Inside each free roller of a small robot's mecanum wheel, a rigid core links the soft tread to two ball bearings. The roller is 39 mm long. Measured from its middle, each 3 × 9 × 4 mm bearing fills the last 4 mm, from 15.5 to 19.5 mm. The core may touch only the bearing's outer ring, which is 7.8 mm across inside. A 3 mm axle runs through.

The tread is moulded over the core afterwards. It measures 19.5 mm across at the middle and 15.3 mm at the ends, and needs at least 1.5 mm of thickness everywhere. One bearing can take 175 N across the axle, and the tread can be pushed along it with 110 N. The wheel works in dusty indoor air, and 180,000 cores are needed a year.

At 180,000 a year this is an injection moulding, in PA6-GF30 for a stiff seat round the bearings. The mould parts at the middle and pulls along the axis, so the outside has 0.83° of draft towards the ends and the bore 0.75°.

The outside is 12 mm across at the ends, which leaves 1.65 mm for the tread and 1.5 mm of wall round each bearing. The seats are 8.92 mm, 0.08 mm under the bearing, without draft so that they grip over their whole depth. A 0.2 mm lead-in starts the press fit. Each seat stops at a shoulder with a 7.8 mm bore, which meets the outer ring alone.

A collar at the middle, 14.1 mm across and 0.8 mm high, keys the tread against sliding. The 110 N push on its sloping side, 31 mm² seen along the axis, gives 3.5 MPa, even with no help from the bond.

CAD program (CadQuery, mm):

```python
"""Roller core."""

from math import radians, tan
import cadquery as cq

ROLLER_L = 39
CORE_D = 12
CORE_BORE, CORE_DRAFT = 7.8, 0.75  # the shoulder touches the outer ring only
COLLAR_W, COLLAR_H, COLLAR_DRAFT = 2, 0.8, 3  # keys the tread along the core
SEAT_FIT, SEAT_LEAD = 0.08, 0.2  # the seat's diameter is 0.08 under the bearing's; the lead-in at its mouth is 0.2
BEARING_D = 9
BEARING_W = 4
BEARING_Z = ROLLER_L / 2 - BEARING_W  # the shoulder that the bearing meets, along the axle from the roller's middle


def core_outside():
    """Half of the core's outer profile, (r, z) from the collar to the end."""
    r = CORE_D / 2 + ROLLER_L / 2 * tan(radians(CORE_DRAFT))
    return [(r + COLLAR_H, 0), (r + COLLAR_H - COLLAR_W / 2 * tan(radians(COLLAR_DRAFT)), COLLAR_W / 2),
            (r, COLLAR_W / 2 + COLLAR_H), (CORE_D / 2, ROLLER_L / 2)]


seat, end = (BEARING_D - SEAT_FIT) / 2, ROLLER_L / 2
core = (
    cq.Workplane("XZ")
    .polyline(core_outside() + [
        (seat + SEAT_LEAD, end), (seat, end - SEAT_LEAD), (seat, BEARING_Z), (CORE_BORE / 2, BEARING_Z),
        (CORE_BORE / 2 - BEARING_Z * tan(radians(CORE_DRAFT)), 0)])
    .close()
    .revolve(360, (0, 0, 0), (0, 1, 0))
    .mirror("XY", union=True)
)

result = core
```
